Can you draw the rim for a rover's front wheel? We need 40 a year. The datum is the outer face of the hub's flange, on the axle, outward positive.

The flange is 27 mm across and 6.5 mm thick. Three 2.2 x 13 thread-forming screws pass through it from inside, on a 10.5 mm radius, and reach out to 6.5. The axle's M4 nut, 8.1 mm over its corners, must be reachable with the rim off and must not touch it. The tyre is two O-rings, 63 mm bore and 5 mm cord, with their middles at -6.5 and 1, to run at 75 mm outside diameter. They must not creep sideways. A flat disc of 67 mm is glued over the outside at 8. Inward, stay within 12 mm of the datum.

A fall puts 100 N on the outer ring. It runs on dry gravel.

Two rings on one rim need grooves and a ridge between them, and the inside should be hollow to stay light. Sintered PA12 gives all that in one piece, with its powder emptied through the open outer side before the disc goes on.

The grooves stretch the rings to 65 mm, about 3 percent, so they grip, and the ridge at 72 mm diameter keeps them apart. The wall under each groove is only 0.9 mm, the thinnest place.

The outer ring takes the fall. Its wall hangs from the rim's inner edge, and the glued disc steadies the free end. From that inner edge a second wall, of 52 mm bore, runs back out to a web 1.2 mm thick on the hub. Through this bore a screwdriver reaches the screws.

A shallow recess, 27.3 mm across, centres it on the flange. The screws bite into three posts, 5.2 mm thick with 1.7 mm pilot holes. A 9.4 mm hole in the middle clears the nut.

The part in FreeCAD (millimetres):

```python
"""Front rim. z runs outward along the axle, and the datum, the outer face of the hub's flange, is at z = 20. Hollow from the outside, where the disc closes it. Its three screws come out from inside at full lock, and it uncovers the axle's nut."""

import math
import FreeCAD as App
import Part
from FreeCAD import Vector

PILOT_22 = 1.7
TYRE_BORE, TYRE_CORD, TYRES_AT = 65, 5, (13.5, 21)
RIM_FROM, RIM_WEB, RIM_WALL, RIM_TO, RIM_R, RIM_RIDGE_R, RIM_DISH_R, RIM_INSIDE_R = 9, 19, 1.2, 28, 34.5, 36, 26, 31.6
FRONT_FLANGE_D = 27
FRONT_HUB_HOLE = 9.4
RIM_SCREWS = 3
RIM_SCREW_R = 10.5
BEARING_W = 5
BEARING_FROM = 10
BEARING_TO = BEARING_FROM + 2 * BEARING_W
AXLE_COLLAR_T = 1.5
TYRE_R = (TYRE_BORE + TYRE_CORD) / 2

web_out, seat_out, recess, hole = RIM_WEB + RIM_WALL, BEARING_TO + AXLE_COLLAR_T, FRONT_FLANGE_D / 2 + 0.15, FRONT_HUB_HOLE / 2
dish = [(hole, BEARING_TO), (recess, BEARING_TO), (recess, RIM_WEB), (RIM_DISH_R - 2, RIM_WEB), (RIM_DISH_R, RIM_WEB - 2), (RIM_DISH_R, RIM_FROM)]
tread = [(RIM_R - 0.8, RIM_FROM), (RIM_R, RIM_FROM + 0.8), (RIM_R, TYRES_AT[0]), (RIM_RIDGE_R, TYRES_AT[0]), (RIM_RIDGE_R, TYRES_AT[1]), (RIM_R, TYRES_AT[1]), (RIM_R, RIM_TO - 0.8), (RIM_R - 0.8, RIM_TO)]
hollow = [(RIM_INSIDE_R, RIM_TO), (RIM_INSIDE_R, RIM_FROM + RIM_WALL), (RIM_DISH_R + RIM_WALL, RIM_FROM + RIM_WALL), (RIM_DISH_R + RIM_WALL, RIM_WEB - 1.3), (RIM_DISH_R - 1.3, web_out), (recess + 2, web_out), (recess + 1, seat_out), (hole, seat_out)]

points = [Vector(r, 0, z) for r, z in dish + tread + hollow]
profile = Part.Face(Part.makePolygon(points + points[:1]))
rim = profile.revolve(Vector(0, 0, 0), Vector(0, 0, 1), 360)
rim = rim.cut([Part.makeTorus(TYRE_R, TYRE_CORD / 2, Vector(0, 0, at)) for at in TYRES_AT])

bosses, pilots = [], []
for i in range(RIM_SCREWS):
    angle = 2 * math.pi * i / RIM_SCREWS
    x, y = RIM_SCREW_R * math.cos(angle), RIM_SCREW_R * math.sin(angle)
    bosses.append(Part.makeCylinder(2.6, RIM_TO - seat_out - 1, Vector(x, y, seat_out)))
    pilots.append(Part.makeCylinder(PILOT_22 / 2, RIM_TO, Vector(x, y, RIM_FROM)))
rim = rim.multiFuse(bosses).removeSplitter().cut(pilots)

result = rim
Part.show(result)
```
